- One wall of the air bag that closes a gripper finger.
- Datum: the finger's pivot axis, with x outward along the bag's seam plane.
- The bag lies between a fixed plate and the finger's paddle. In the holding position these stand 12° either side of the seam plane, on lines that pass 4 mm from the axis.
- The paddle runs from 11 to 40 mm from the axis and is 52 mm high, with its middle 9 mm below the bag's.
- The angle between plate and paddle goes from 8° to 37°.
- A polyethylene air spout, 6 mm across, enters through the bottom seam at x = 17 and reaches 3.5 mm in from the bag's bottom edge.
- A polyethylene button with a 10 mm head is sealed on the pressing face, 20 mm out and level with the paddle's middle.
- Up to 50 kPa.
- Ten a year.

Film that has to seal to a polyethylene spout and button is best polyethylene itself: LDPE, 0.25 mm thick, soft enough to fold as the finger opens.

It is vacuum-formed in the shape it has while holding. The rim is 49.5 × 78 mm, larger than the paddle on every side, so there is film to spare as the angle grows to 37°. The seam is 2 mm wide, and 2.5 mm at the root. The pillow is cut off by a flat at 12°, which lies on the paddle or plate from the start and gives the button a level seat.

A round spout between two flat rims would leak at its sides. So each wall has a half-round channel of 3 mm inside radius, which runs 13 mm in from the bottom edge. The spout is sealed in it, and its end opens into the bag.

The model, in build123d:

```python
"""Left wrist bag wall. Origin on the finger's axis, level with the bag's middle; x outward, z out of the bag,
and y down, so that the spout's channel is at the +y edge."""

import functools
import math
from build123d import *

FILM = 0.25
SEAM = 2
SQUASH = 3  # a pillow's net stands this much above its flat
ALONG = (0, 0.01, 0.08, 0.22, 0.38, 0.52, 0.64, 0.76, 0.87, 0.96, 1)
LENS = ((0, 1), (0.25, 1), (0.5, 0.9), (0.7, 0.6), (0.88, 0.25), (1, 0))  # across the bag: share of the half width, and share of the height there
KNUCKLE_X = 4
WRIST_BAG_SWEEP = 12  # half the angle between wrist plate and paddle
WRIST_BAG_X = (4.5, 7, 54)  # root, start of the pillow, outer seam
WRIST_BAG_H = 78
WRIST_BAG_FREE = 28
SPOUT_D = 6
SPOUT_X = 17
SPOUT_CHANNEL = 13


def cos(angle):
    return math.cos(math.radians(angle))


def sin(angle):
    return math.sin(math.radians(angle))


def tan(angle):
    return math.tan(math.radians(angle))


@functools.cache
def pillow(start, end, widths, sag, height, belly, across, slope, offset, wall):
    """One side of a filled bag inside its seams, as one patch under a net of points; with wall, the air in it.
    It rounds off toward the flat (slope, offset) that is cut from it afterwards."""
    inset, floor, net = wall, FILM - wall, []
    for v, share in [(-v, share) for v, share in across[:0:-1]] + list(across):
        root = Vector(start + inset, v * (widths[0] - inset), floor)
        rim = Vector(end - inset - sag * (1 - v * v), v * (widths[1] - inset), floor)
        row = []
        for u in ALONG[1:-1]:
            point = root + (rim - root) * u
            free, flat = height * share * math.sqrt(sin(180 * u ** belly)), point.X * tan(slope) + offset + SQUASH
            row.append(point + Vector(0, 0, min(free, flat)))
        net.append([root, *row, rim])
    top = Face.make_bezier_surface(net)
    return Solid(Shell([top, Face(top.outer_wire())]))


def facet(angle, offset=0):
    """The plane on which a bag is pressed flat by its neighbour."""
    return Plane((0, 0, 0), x_dir=(cos(angle), 0, sin(angle)), z_dir=(-sin(angle), 0, cos(angle))).offset(offset)


def wrist_outline():
    root, _, tip = WRIST_BAG_X
    with BuildSketch() as outline:
        with Locations(((root + tip) / 2, 0)):
            Rectangle(tip - root, WRIST_BAG_H)
    return outline.sketch


@functools.cache
def wrist_dome(hand, wall, overrun=0):
    """A wrist bag's pillow with its flat and the half-round channel for the spout."""
    _, start, tip = WRIST_BAG_X
    body = pillow(start, tip - SEAM, (WRIST_BAG_H / 2 - SEAM,) * 2, 0, WRIST_BAG_FREE, 1, LENS, WRIST_BAG_SWEEP, KNUCKLE_X, wall)
    with BuildPart() as dome:
        add(body)
        split(bisect_by=facet(WRIST_BAG_SWEEP, KNUCKLE_X - wall), keep=Keep.BOTTOM)
        with BuildSketch(Plane.XZ.offset(-hand * (WRIST_BAG_H / 2 + overrun))):
            with Locations((SPOUT_X, 0)):
                Circle(SPOUT_D / 2 + FILM - wall)
            if not wall:
                split(bisect_by=Plane.XZ.offset(-FILM / 2), keep=Keep.BOTTOM)
        extrude(amount=hand * (SPOUT_CHANNEL + overrun - wall), dir=(0, -1, 0))
    return dome.part


hand = 1

outline, outside, inside = wrist_outline(), wrist_dome(hand, 0), wrist_dome(hand, FILM, 1)
with BuildPart() as wall:
    extrude(outline, amount=FILM, dir=(0, 0, 1))
    add(outside)
    add(inside, mode=Mode.SUBTRACT)

result = wall.part
```
